- The part guides air upward past the electric elements of a dryer's heater. It forms three walls. The fourth, toward the hopper, is a separate plate with the air outlet.
- Datum: the heater's upright centreline, and the underside of the deck from which the duct hangs.
- Elements: six finned hairpins hanging from above. Together they fill 95 mm (toward the hopper) × 136 mm, and their surface reaches 400 °C.
- Deck: its opening is 102 × 142 mm.
- Floor: a sponge seal 6 mm thick with its free top 449.65 mm below the datum, 132 × 170 mm outside and 102 × 142 mm inside. It should be pressed by 1 to 2 mm.
- A baffle plate goes in across the duct near the bottom.
- The outer box is 159 × 197 mm inside, and insulation must fit between.
- Air leaves at up to 160 °C. 800 a year.

I make the three walls as one channel, folded from 0.91 mm stainless sheet. Stainless bears the elements' radiant heat without paint. The open side lets the baffle be put in and welded before the fourth wall closes the duct.

Outside, the channel is 112 × 150 mm. Inside, that leaves about 6 to 8 mm beside the fins, so little air slips past them, and about 23 mm to the box for insulation. Its edges also land well between the seal's 102 × 142 and 132 × 170 mm outlines.

The length is 450.65 mm, so the lower end presses 1 mm into the sponge when cold. Fixed only at the deck, the duct grows about 1 mm downward when hot and presses 2 mm, a third of the seal. It has no holes: every joint is a weld along an edge or a wall.

CAD program (build123d, mm):

```python
"""Heater duct. z = 0 is its lower end; the deck's underside, the brief's datum, is at z = 450.65. The open side faces -x, toward the hopper."""

import math
from build123d import *

G20 = 0.91
G18 = 1.21
PLATE = 6.35
SEAL_SQUEEZE = 1
HEATER_Z = 556
DUCT_W = 112
DUCT_D = 150
DUCT_SEAL_T = 6
DECK_Z = 1018
ADD = Mode.ADD


def corners(w, h, at=(0, 0)):
    return [(at[0] + i * w / 2, at[1] + j * h / 2) for i, j in ((-1, -1), (1, -1), (1, 1), (-1, 1))]


def outline(points):
    """A sketch through corners (u, v) or (u, v, radius)."""
    runs = []
    for before, here, after in zip(points[-1:] + points[:-1], points, points[1:] + points[:1]):
        p = Vector(*here[:2])
        if len(here) > 2 and here[2]:
            a, b = (Vector(*before[:2]) - p).normalized(), (Vector(*after[:2]) - p).normalized()
            r, half = here[2], math.radians(a.get_angle(b)) / 2
            runs.append((p + a * (r / math.tan(half)), p + (a + b).normalized() * (r / math.sin(half) - r), p + b * (r / math.tan(half))))
        else:
            runs.append((p,))
    edges = []
    for run, following in zip(runs, runs[1:] + runs[:1]):
        if len(run) == 3:
            edges.append(Edge.make_three_point_arc(*run))
        if (following[0] - run[-1]).length > 1e-6:
            edges.append(Edge.make_line(run[-1], following[0]))
    return Face(Wire(edges))


def folded(line, t, r):
    """The section of sheet t thick that lies left of a line, with inside radius r, or the one that a corner names."""
    p = [Vector(*q[:2]) for q in line]
    ways = [(b - a).normalized() for a, b in zip(p, p[1:])]
    near, far = [], []
    for k, (a, b) in enumerate(zip(ways[:1] + ways, ways + ways[-1:])):
        q = p[k] + Vector(-a.Y - b.Y, a.X + b.X) * (t / (1 + a.dot(b)))
        turn, inside = a.cross(b).Z, line[k][2] if len(line[k]) > 2 else r
        radii = (0, 0) if abs(turn) < 1e-9 else (inside + t, inside) if turn > 0 else (inside, inside + t)
        near.append((p[k].X, p[k].Y, radii[0]))
        far.append((q.X, q.Y, radii[1]))
    return near + far[::-1]


def prism(points, start, end, along="Z", mode=ADD):
    """Extrudes a sketch along X (drawn in y, z), Y (in x, z) or Z (in x, y)."""
    plane, way = {"X": (Plane.YZ, (1, 0, 0)), "Y": (Plane.XZ, (0, 1, 0)), "Z": (Plane.XY, (0, 0, 1))}[along]
    extrude(Pos(Vector(way) * start) * (plane * outline(points)), end - start, dir=way, mode=mode)


FLOOR_T = PLATE
BOARD_Z = HEATER_Z + FLOOR_T + DUCT_SEAL_T
DUCT_Z = BOARD_Z - SEAL_SQUEEZE
DUCT_H = DECK_Z - DUCT_Z

with BuildPart() as part:
    prism(folded(corners(DUCT_W, DUCT_D), G20, G18), 0, DUCT_H)

result = part.part
```
